This can closes the motor end of an oil-filled underwater drive. Datum: the drive housing's end face, mm.

The housing is 78 across, with a 62 bore 13 deep and four M3 threads on a 70 circle. The motor is 42.3 square, 53.8 over its cut corners, and stands out 34 from the face with its encoder.

Two bought fittings go on the can, both sealed on their faces. One is a connector with a 7/16-20 stem 12 long and a 17 mm hexagon, which must leave sideways. The other is an oil compensator, 50 across, with an M16 × 1.5 stem 8 long, on the end. The motor's 2.4 mm lead needs room for a loop about 30 across, so that it can be plugged in with the can held off.

The oil stays 0.3 bar above the sea, down to 300 m. Two per vehicle, 24 a year.

Nearly balanced pressure allows thin walls, so the can is turned from aluminium bar, hard anodised, only 62 outside and 60 long behind the housing's face.

A 9 mm spigot with an O-ring of 2 mm cord enters the housing. A flange 5 thick and 78 across takes the four screws.

The 54.5 bore clears the motor's corners and runs 38 deep, 4 past the encoder. Behind it the bore narrows to 40 for another 14. That recess holds the lead's loop, and its thicker wall gives the connector 9 mm of thread.

The connector needs a flat face for its seal, so a flat is milled 29 from the axis, about 22 wide, enough for the hexagon. Where the flat runs over the end of the motor's bore, only 1.75 of wall is left. With 0.3 bar across it, that is enough.

The end wall is 8 thick, the length of the compensator's stem.

CAD program (FreeCAD, mm):

```python
"""Motor can."""

import math
import FreeCAD as App
import Part
from FreeCAD import Vector

DIAGONALS = (45, 135, 225, 315)
CLEAR = {2: 2.4, 3: 3.4, 4: 4.5, 5: 5.5, 6: 6.6, 8: 9, 12: 13}
PORT = 11.11
BIG_PORT = 16
ROTATOR_D = 78
CAN_D, CAN_L, CAN_BORE, CAN_DEEP, CAN_FLANGE, CAN_SPIGOT, CAN_PCD = 62, 60, 54.5, 38, 5, 9, 70
CAN_PORT_Z, CAN_FLAT, CAN_FLAT_END, CAN_CLOCK, CAN_GROOVE, CAN_CORD = -45.5, 29, -34.5, 15, 2.5, 2
CAN_RECESS = 40
CAN_END = 8


def round_about(radius, angles, z=0):
    return [Vector(radius * math.cos(math.radians(a)), radius * math.sin(math.radians(a)), z) for a in angles]


def half_section(*points):
    """The face of a turned piece from its corners (radius, z); a third number chamfers that corner."""
    outline = []
    for before, corner, after in zip(points[-1:] + points[:-1], points, points[1:] + points[:1]):
        place = Vector(corner[0], 0, corner[1])
        if len(corner) == 2:
            outline.append(place)
            continue
        for other in (before, after):
            way = (Vector(other[0], 0, other[1]) - place).normalize()
            outline.append(place + way * corner[2])
    return Part.Face(Part.makePolygon(outline + outline[:1]))


def seal_groove(radius, z, cord):
    """The corners, in rising z, of a groove that squeezes an O-ring by a fifth in a bore of this radius."""
    top, root, width = radius - 0.025, radius - 0.8 * cord, round(1.33 * cord, 1)
    return [(top, z), (root, z), (root, z + width), (top, z + width)]


origin, up = Vector(0, 0, 0), Vector(0, 0, 1)

r, bore = CAN_D / 2, CAN_BORE / 2
can = half_section(
    (0, -CAN_L), (r, -CAN_L, 2), (r, -CAN_FLANGE), (ROTATOR_D / 2, -CAN_FLANGE, 0.5), (ROTATOR_D / 2, 0, 0.3), (r - 0.025, 0), *seal_groove(r, CAN_GROOVE, CAN_CORD),
    (r - 0.025, CAN_SPIGOT, 0.6), (bore, CAN_SPIGOT, 0.5), (bore, -CAN_DEEP),
    (CAN_RECESS / 2, -CAN_DEEP), (CAN_RECESS / 2, CAN_END - CAN_L), (0, CAN_END - CAN_L)).revolve(origin, up, 360)

# the flat for the connector
flat = Part.makeBox(CAN_D, 10, CAN_L, Vector(-CAN_D / 2, -CAN_FLAT - 10, CAN_FLAT_END - CAN_L))
can = can.cut(flat.rotated(origin, up, CAN_CLOCK))

port = Part.makeCylinder(PORT / 2, CAN_FLAT / 2, Vector(0, -CAN_FLAT, CAN_PORT_Z), Vector(0, 1, 0))
can = can.cut(port.rotated(origin, up, CAN_CLOCK))
can = can.cut(Part.makeCylinder(BIG_PORT / 2, CAN_END + 1, Vector(0, 0, -CAN_L)))
for place in round_about(CAN_PCD / 2, DIAGONALS):
    can = can.cut(Part.makeCylinder(CLEAR[3] / 2, CAN_FLANGE + 1, place, Vector(0, 0, -1)))

result = can
Part.show(result)
```
